A hollow-shaft gearbox is pushed onto a 35 mm wheel shaft up to a shoulder, and this piece keeps it from creeping off again. The hollow shaft is 50 mm outside and 35 mm in the bore, and its end stands 4 mm beyond the end of the solid shaft, which has an M12 thread 28 mm deep in its centre for a bolt 30 mm long. The gearmotor weighs 40 kg and rides on a car that starts and stops all day; 120 a year.

The bolt has to pull on the hollow shaft's end, across its open bore. An ordinary M12 washer of 24 mm would drop into the 35 mm bore, and a large one of 37 would catch only 1 mm of the rim.

So I make a disc of 48 mm. It bears on 6.5 mm of the rim all round and stays 1 mm inside the hollow shaft's outside, so nothing sticks out. The 4 mm gap to the solid shaft means that the clamping force goes into the gearbox and its shoulder.

Between the bolt's head and the bore's edge the disc spans about 8 mm unsupported, which is why it is 6 mm thick. Even so, the bolt must be tightened to 20 N m only, with medium thread locker. It then pulls with 20 / (0.2 x 0.012) = 8300 N, some 20 times the gearmotor's weight, and bends the disc at its hole with 6 x 8300 x 8.5 / (2 pi x 6² x 6.75 x ln(24 / 6.75)) = 219 MPa, just under the 235 at which S235 yields. The usual 80 N m for an M12 bolt of class 8.8 would pull with 33 kN and dish the disc for good, as it gives way fully at about 27 kN. The bolt then still has 30 - 6 - 4 = 20 mm in its thread. The hole is 13.5. A flat ring like this is simply laser-cut from S235, tumbled and zinc plated.

CAD program (OpenSCAD, mm):

```openscad
// End washer.

$fn = 96;

END_WASHER_D = 48;
END_WASHER_T = 6;
CLEAR_M12 = 13.5;

eps = 0.01;

module ring(outside, bore, z0, z1) {
    translate([0, 0, z0])
        difference() {
            cylinder(d = outside, h = z1 - z0);
            translate([0, 0, -eps])
                cylinder(d = bore, h = z1 - z0 + 2 * eps);
        }
}

ring(END_WASHER_D, CLEAR_M12, 0, END_WASHER_T);
```
